In front of a servo motor's bearing, the shaft has to carry a sealing ring that is too large to be part of it, since the bearing goes on from the same end. Distances are back from the flange face. The shaft is 20.012 mm in diameter there, and a circlip's front face lies at 13.8 mm. The sealing ring has a 25.00 mm bore, is 6 mm long and must sit between 6.3 and 12.3 mm, pressed on from the front. From 12.7 mm on, a fixed lip of 31 mm bore surrounds the shaft. The piece turns at 3,000 rpm, needs no other fixing than its fit, and should end at the flange face. One per motor, 5,000 a year.

Both fits decide this sleeve. It is turned from C45 bar, and its bore and outer seat are then ground, because a few hundredths make the grip on each.

The bore is 19.98 mm, 0.032 under the shaft. The outside is 25.01 mm, 0.01 over the sealing ring's bore. That leaves a wall of 2.5 mm. So thin a wall passes the shaft's grip on: once pressed on, the sleeve is 0.032 × 20 / 25 = 0.026 mm larger outside, and the ring is gripped by 0.036 mm, not 0.01. This stresses the ring's bore to about 270 MPa, while its drawn free-cutting steel yields near 375. An outside of 25.03 mm, chosen for the ring's fit alone, would grip it by 0.056 mm and stress its bore to about 420 MPa.

At the back a 28 mm collar, 1.5 mm long, stops the ring at 12.3 mm, so the press sets its place without a gauge. The collar turns inside the fixed lip with 1.5 mm of radial room. The sleeve is 13.8 mm long: it rests on the circlip and ends level with the flange face. Chamfers lead it onto the shaft and the ring onto it.

The model, in build123d:

```python
"""Shaft sleeve. z = 0 is the flange face, and distances back from it are negative."""

from build123d import *

CAST_R = 1.5
LEAD = 0.5  # lead-in chamfer
STEP_Z = -6.3
SLEEVE_D = 25
FRONT_BEARING = (20, 28.6, 47, 14)
X_FRONT_BEARING = -15
BUSH_GRIP = 0.01  # as ground; the shaft's grip adds 0.026
CLIP_T = 1.2
SLEEVE_COLLAR_D = 28
LABYRINTH_L = 6
SLEEVE_L = -X_FRONT_BEARING - CLIP_T


def half_section(points, rounded=(), radius=CAST_R):
    """A half section in the XZ plane; the corners listed in rounded get a radius."""
    with BuildSketch(Plane.XZ) as section:
        Polygon(*points, align=None)
        if rounded:
            fillet([section.vertices().sort_by_distance((*points[k], 0))[0] for k in rounded], radius)
    return section.sketch


def bush_bore(d, length, edge=0.3):
    """A chamfered bore from z = 0 down."""
    return [(d / 2 + edge, 0), (d / 2, -edge), (d / 2, edge - length), (d / 2 + edge, -length)]


SLEEVE_BORE, SLEEVE_R = FRONT_BEARING[0] - 0.02, (SLEEVE_D + BUSH_GRIP) / 2
SLEEVE_OUTSIDE = [(SLEEVE_R - LEAD, 0), (SLEEVE_R, -LEAD), (SLEEVE_R, STEP_Z - LABYRINTH_L), (SLEEVE_COLLAR_D / 2, STEP_Z - LABYRINTH_L), (SLEEVE_COLLAR_D / 2, -SLEEVE_L)]

with BuildPart() as sleeve:
    revolve(half_section(SLEEVE_OUTSIDE + bush_bore(SLEEVE_BORE, SLEEVE_L)[::-1]), Axis.Z)

result = sleeve.part
```
